- Keeps a toothed belt from running off a small pulley in a robot arm.
- Fits on a Ø14.04 aluminium spigot with a 0.3 mm chamfer at its end, against the end face of the teeth.
- On one side of the pulley the spigot is only 1.5 mm long, and the next part begins at its end.
- The teeth are Ø18.3 over their tips. The belt's back runs at Ø20.9.
- The belt leans on it lightly; there is no other load. Speed up to 5,000 rpm.
- It must stay put without screws.
- Four per robot, 12,000 a year.

This is a plain washer-shaped ring, parted off 6061-T6 bar on a lathe.

The bore is Ø14, so the spigot's extra 0.04 mm gives the press fit that holds it. Ring and spigot are both aluminium and expand alike, so heat doesn't loosen the fit.

The short spigot sets the thickness at 1.5 mm, and the ring then ends flush with it. The outside is Ø23, which stands about 1 mm above the belt's back all round. A rim no higher than the belt could let it climb over.

The bore has no chamfers, as the spigot already has a lead-in. Both outer corners have a 0.3 mm chamfer: the belt crosses the rim's outer corner as it runs on and off the pulley, and a sharp corner would shave the belt's edge. The flat side still reaches about 0.7 mm above the belt's back. As both corners are alike, the ring fits either way round.

The part in CadQuery (millimetres):

```python
"""Small pulley rim."""

import math
import cadquery as cq

BREAK = 0.3
BELT_PITCH = 3
PITCH_LINE = 0.38
SMALL_TEETH = 20


def tip_d(teeth):
    return teeth * BELT_PITCH / math.pi - 2 * PITCH_LINE


HUB_D = 14
RIM_T = 1.5
RIM_OVER = 2.5


def half_section(*points):
    """(radius, height) corners of a round piece."""
    return cq.Workplane("XZ").polyline(points).close()


def ring_section(outer, inner, height, c=BREAK):
    r, bore = outer / 2, inner / 2
    return [(bore, 0), (r - c, 0), (r, c), (r, height - c), (r - c, height), (bore, height)]


def rim_d(teeth):
    return round(tip_d(teeth) + 2 * RIM_OVER)


outer = rim_d(SMALL_TEETH)
inner = HUB_D
height = RIM_T
c = BREAK  # outer corners only, where the belt's edge crosses them

result = half_section(*ring_section(outer, inner, height, c)).revolve(360, (0, 0), (0, 1))
```
